This piece closes the top of a jib crane's column and carries the crane's head. The column is a pipe 457.2 mm outside and 444.5 inside. The head's flange comes down on twelve M20 bolts on a 412 circle, 12.5° to each side of every 60°, and they reach 25 below the joint face. They are tightened to 400 N m. Shims 0.5 to 2 thick and 465 across their outside lie in the joint, and the flange has a central recess 210 across and 5 deep by which it must be centred. The moment is 14.3 kN m from any side. A 30 mm cable rises through the middle, and the column is slung from eye bolts in the same twelve places; 150 are needed a year.

The moment alone would pull a bolt with up to 2 × 14.3 / (12 × 0.206) = 11.6 kN, but tightening pulls each with about 0.4 / (0.2 × 0.02) = 100 kN, and I want 25 mm of thread for that. The plate's threads then shear with about 100 000 / (0.75 × π × 20 × 25) = 85 MPa, and S235 this thick yields in shear at 130. A plate that thick need not all stand above the pipe. A lip 475 across and 15 thick sits on the pipe's whole wall, and a spigot 440.5 across goes 10 down into the bore. At a radius of 206 the threads run through both. The lip overhangs the pipe by 8.9, which gives the weld a ledge, and the spigot has 2 of play a side, so it enters an out-of-round pipe.

On top, a register 209.5 across and 5 high centres the flange. Even the thinnest shim keeps it off the recess's floor, and the thickest leaves 2 engaged below its chamfer. A 100 hole passes the cable.

It is S235 plate, cut round and then turned, since lip, spigot and register share one axis.

CAD program (OpenSCAD, mm):

```openscad
// Top plate. z = 0 is the spigot's underside; the joint face is at z = 25, and the register stands up from it.

$fn = 96;

IN = 25.4;
RIBS = 6;
LEAD_IN = 1;
EDGE_BREAK = 0.5;
MAST_D = 18 * IN;
MAST_WALL = IN / 4;  // ASME B36.10 schedule 10
TOP_LIP_D = 475;
// sits on the mast's whole wall, with a spigot in its bore
TOP_T = 25;
TOP_LIP_T = 15;
TOP_PLAY = 4;
TOP_HOLE = 100;
// centres the head's flange on the top plate
REGISTER_BORE = 210;
REGISTER_H = 5;
REGISTER_PLAY = 0.5;
BOLT_CIRCLE = 412;
BOLT_TURN = 12.5;
HEAD_BOLT_D = 20;
REGISTER_D = REGISTER_BORE - REGISTER_PLAY;
TOP_D = MAST_D - 2 * MAST_WALL - TOP_PLAY;
eps = 0.01;

module bolt_places() {
    for (k = [0 : RIBS - 1], side = [-1, 1])
        rotate([0, 0, k * 360 / RIBS + side * BOLT_TURN])
            translate([BOLT_CIRCLE / 2, 0, 0])
                children();
}

module plate_body() {
    rotate_extrude($fn = 360)
        polygon([
            [TOP_HOLE / 2, 0],
            [TOP_D / 2 - LEAD_IN, 0],
            [TOP_D / 2, LEAD_IN],
            [TOP_D / 2, TOP_T - TOP_LIP_T],
            [TOP_LIP_D / 2, TOP_T - TOP_LIP_T],
            [TOP_LIP_D / 2, TOP_T],
            [REGISTER_D / 2, TOP_T],
            [REGISTER_D / 2, TOP_T + REGISTER_H - LEAD_IN],
            [REGISTER_D / 2 - LEAD_IN, TOP_T + REGISTER_H],
            [TOP_HOLE / 2, TOP_T + REGISTER_H]
        ]);
}

// tapped M20; eye bolts in these lift the mast
module bolt_hole() {
    translate([0, 0, -eps])
        cylinder(d = HEAD_BOLT_D, h = TOP_T + 2 * eps);
    translate([0, 0, TOP_T - EDGE_BREAK])
        cylinder(r1 = HEAD_BOLT_D / 2, r2 = HEAD_BOLT_D / 2 + EDGE_BREAK + eps, h = EDGE_BREAK + eps);
}

difference() {
    plate_body();
    bolt_places() bolt_hole();
}
```
